At the back of a conveyor's mounting plate, a speed controller's 220 V terminals stick out and have to be shut in. Positions are from the controller's centre, on the plate's rear face, with left and right as seen from the front. The controller is 54 × 84 mm there and projects 34 mm. Two hexagonal spacers, 60 mm long with M4 threads in their ends, stand 57 mm above and below centre. A motor's body begins 46 mm to the right, and a beam's top lies 88 mm below. One supply cable and one motor cable enter, each through an M16 gland, and the cover itself must be earthed by an M5 screw. It's removed only with a tool. One goes on each of the 120 machines built a year.

The spacers fix the depth, so the cover is a simple pan that two M4 screws draw onto them. It leaves 26 mm behind the controller for gland nuts and wire bends. The walls are 61 mm deep overall and end 0.5 mm short of the plate, so the pan seats on the spacers and not on its rim.

At 89 × 143 mm outside, it stays about 9 mm from the motor and 17 mm above the beam. It is laser cut from 1.5 mm DC01 sheet, folded and powder coated. The walls are deep for so narrow a pan, so the short sides are folded first and the long ones need a gooseneck punch.

Both glands go through the back in 16.5 mm holes, 38 mm apart, side by side between the two screws. A 5.5 mm hole near the upper left corner takes the earth screw. Powder coat insulates, and a cover coated all over would have no sure earth. So the inside face is masked 12 mm across around this hole before coating, and the earth lug bears on bare steel. That takes one masking dot a cover.

The model, in FreeCAD:

```python
"""Terminal cover, in the machine's coordinates: x to the right, y to the rear, z up.
The controller's centre is at x = 575, z = 253, and the plate's rear face at y = 394."""

import math
import FreeCAD as App
import Part
from FreeCAD import Vector


def grid(us, vs):
    return [(u, v) for u in us for v in vs]


def both(half, middle=0):
    return (middle - half, middle + half)


CLEAR = {3: 3.4, 4: 4.5, 5: 5.5, 6: 6.6, 8: 9}  # ISO 273, medium
SHEET = 1.5
CONVEYOR_AT = (830, 394, 484)
CONTROLLER_AT = (575, 253)
TERMINAL_COVER_X, TERMINAL_COVER_Z, TERMINAL_COVER_SPACER = (526, 609), (185, 322), (4, 60, 8, 10)  # over the controller's mains terminals
TERMINAL_COVER_SCREWS, COVER_GLANDS = grid(CONTROLLER_AT[:1], both(57, CONTROLLER_AT[1])), grid((552, 590), CONTROLLER_AT[1:])
ARM_T = 10


def holes(d, points, start, end):
    return [Part.makeCylinder(d / 2, end - start, Vector(x, start, z), Vector(0, 1, 0)) for x, z in points]


def flange(a, b, out, up, leg, t):
    """Folds a straight leg onto the edge a-b of a sheet's outer face, at an inside radius of one thickness."""
    def at(u, v):
        return a + out * u + up * v

    def bend(r):
        s = r * math.sqrt(0.5)
        return Part.Arc(at(0, 2 * t - r), at(s, 2 * t - s), at(r, 2 * t)).toShape()

    end = 2 * t + leg
    profile = Part.Wire([
        bend(2 * t),
        Part.makeLine(at(2 * t, 2 * t), at(2 * t, end)),
        Part.makeLine(at(2 * t, end), at(t, end)),
        Part.makeLine(at(t, end), at(t, 2 * t)),
        bend(t),
        Part.makeLine(at(0, t), at(0, 0)),
    ])
    return Part.Face(profile).extrude(b - a)


def tray(corners, up, depth, t):
    """A sheet whose flat has this outline, with a flange of the given depth on each edge."""
    flat = Part.Face(Part.makePolygon(corners + corners[:1])).extrude(up * t)
    flanges = []
    for a, b in zip(corners, corners[1:] + corners[:1]):
        out = (b - a).cross(up).normalize()
        flanges.append(flange(a, b, out, up, depth - 2 * t, t))
    return flat.multiFuse(flanges).removeSplitter()


ARM_Y = (CONVEYOR_AT[1] - ARM_T, CONVEYOR_AT[1])
TERMINAL_COVER_Y = ARM_Y[1] + TERMINAL_COVER_SPACER[1] + SHEET
COVER_EARTH_AT = (538, 305)  # masked 12 mm across on the inside face when the cover is coated


def make_terminal_cover():
    (x0, x1), (z0, z1), span = TERMINAL_COVER_X, TERMINAL_COVER_Z, (TERMINAL_COVER_Y - SHEET, TERMINAL_COVER_Y)
    corners = [Vector(x, TERMINAL_COVER_Y, z) for x, z in [(x0, z0), (x1, z0), (x1, z1), (x0, z1)]]
    piece = tray(corners, Vector(0, -1, 0), TERMINAL_COVER_Y - ARM_Y[1] - 0.5, SHEET)
    return piece.cut(
        holes(CLEAR[4], TERMINAL_COVER_SCREWS, *span)
        + holes(16.5, COVER_GLANDS, *span)
        + holes(CLEAR[5], [COVER_EARTH_AT], *span)
    )


result = make_terminal_cover()
Part.show(result)
```
